Each wheel of our robot turns in one of these, so we need 1,200 a year. It goes in through the side wall from outside.

Distances are from the wall's outer face, outward positive. Two 6004 bearings (20 x 42 x 12) sit on the axle at −24 to −12 and 14 to 26. A 25 x 37 x 7 lip seal follows at 28.5. The wheel hub begins at 38, and a shaft coupling ends at −28. Inside the wall, a ring with a 50 mm bore centres the housing. Threads for four M6 lie on a 70 circle at 45 degrees; two M5 cap heads, 8.5 across, stand on the wall on that circle, level with the axle. The wall's bottom bend starts 36.5 mm below the axle and turns inward, to a floor whose underside is 40 mm below the axle.

The wheel's middle is at 58. It carries 230 N, and 184 N sideways at the ground, 125 mm below the axle. Triple both for bumps. It meets water and grit.

The outer bearing sees 230 x 76/38 + 184 x 125/38 = 1,065 N, or 3.2 kN in a bump. That is modest, so 6061 turned from bar will do, powder-coated outside. The spigot and the flange's back are masked: a coat of 0.06 to 0.08 mm a side would bring the 49.9 mm spigot to over 50 mm, and it wouldn't enter its ring.

All bores step down outward, 42, 37 and 30 mm. Both bearing seats and the seal's seat can then be cut in one chucking and run true to each other. The outer bearing sits between a shoulder and a circlip and takes the side force; the inner one is free to slide, so the two can't be jammed against each other. The seal presses in against the 30 mm lip.

A 49.9 mm spigot fits the ring, and an 8 mm flange, 84 across, takes the M6 screws. Two 9.5 mm holes drop over the M5 heads. The flange is cut flat 36 mm below the axle, or it would overhang the wall's bend and reach 2 mm below the floor. The housing ends at 37, 1 mm short of the hub.

The part in CadQuery (millimetres):

```python
"""Bearing housing.

z = 0 is its inner end, 26 mm inside the wall's outer face; z points outward and y up.
Values named _Y or _YS are distances from the robot's middle, with the wall's outer face at SIDE_Y.
"""

import math
import cadquery as cq


def polar(d, angles):
    return [(d / 2 * math.cos(math.radians(a)), d / 2 * math.sin(math.radians(a))) for a in angles]


CLEAR = {3: 3.4, 4: 4.5, 5: 5.5, 6: 6.6, 8: 9}  # clearance holes
LEAD_IN = 0.5
SIDE_Y = 208
BEARING_D = 42
BEARING_W = 12
BEARING_YS = (184, 222)
BORE_GROOVE_D = 44.5
BORE_GROOVE_W = 1.85
SEAL_D = 37
SEAL_W = 7
SEAL_Y = 236.5
SLEEVE_Y = BEARING_YS[1] + BEARING_W
HOUSING_Y, HOUSING_L, HOUSING_D, HOUSING_LIP_D = 182, 63, 52, 30
SPIGOT_D, SPIGOT_PLAY = 50, 0.1
FLANGE_D, FLANGE_T, FLANGE_FLAT, FLANGE_PCD = 84, 8, 36, 70
FLANGE_BOLTS = polar(FLANGE_PCD, (45, 135, 225, 315))
MOUNT_ACCESS_D = 9.5
MOUNT_SCREWS = polar(FLANGE_PCD, (0, 180))  # they keep the drive on the wall while its bearing housing is off, and their heads clock the housing


def half_section(*corners):
    """Half the section of a turned piece, from (diameter, z) or (diameter, z, chamfer) corners."""
    vertices = [cq.Vector(c[0] / 2, c[1]) for c in corners]
    points = []
    for i, corner in enumerate(corners):
        vertex = vertices[i]
        if len(corner) == 3:
            for neighbour in (vertices[i - 1], vertices[(i + 1) % len(vertices)]):
                points.append(vertex + (neighbour - vertex).normalized() * corner[2])
        else:
            points.append(vertex)
    return cq.Workplane("XZ").polyline([(p.x, p.y) for p in points]).close()


def flange_flat():
    """What is milled off the round flange to keep it on the flat of the wall, above the bend."""
    return (
        cq.Workplane("XY")
        .center(0, -FLANGE_FLAT - FLANGE_D / 2)
        .rect(FLANGE_D, FLANGE_D)
        .extrude(HOUSING_L)
    )


HOUSING_FLANGE = SIDE_Y - HOUSING_Y
HOUSING_GROOVE = (BEARING_YS[1] - BORE_GROOVE_W - HOUSING_Y, BEARING_YS[1] - HOUSING_Y)
HOUSING_SEATS = (SLEEVE_Y - HOUSING_Y, SEAL_Y + SEAL_W - HOUSING_Y)  # the shoulders of the outer bearing and of the seal

spigot, front = SPIGOT_D - SPIGOT_PLAY, HOUSING_FLANGE + FLANGE_T
housing = half_section(
    (BEARING_D, 0, LEAD_IN), (spigot, 0, 1), (spigot, HOUSING_FLANGE), (FLANGE_D, HOUSING_FLANGE, LEAD_IN), (FLANGE_D, front, LEAD_IN),
    (HOUSING_D, front), (HOUSING_D, HOUSING_L, 1), (HOUSING_LIP_D, HOUSING_L), (HOUSING_LIP_D, HOUSING_SEATS[1]),
    (SEAL_D, HOUSING_SEATS[1]), (SEAL_D, HOUSING_SEATS[0], LEAD_IN), (BEARING_D, HOUSING_SEATS[0]), (BEARING_D, HOUSING_GROOVE[1]),
    (BORE_GROOVE_D, HOUSING_GROOVE[1]), (BORE_GROOVE_D, HOUSING_GROOVE[0]), (BEARING_D, HOUSING_GROOVE[0]),
).revolve(360, (0, 0, 0), (0, 1, 0))
housing = (
    housing
    .cut(cq.Workplane("XY").pushPoints(FLANGE_BOLTS).circle(CLEAR[6] / 2).extrude(HOUSING_L))
    .cut(cq.Workplane("XY").pushPoints(MOUNT_SCREWS).circle(MOUNT_ACCESS_D / 2).extrude(HOUSING_L))
    .cut(flange_flat())
)

result = housing
```
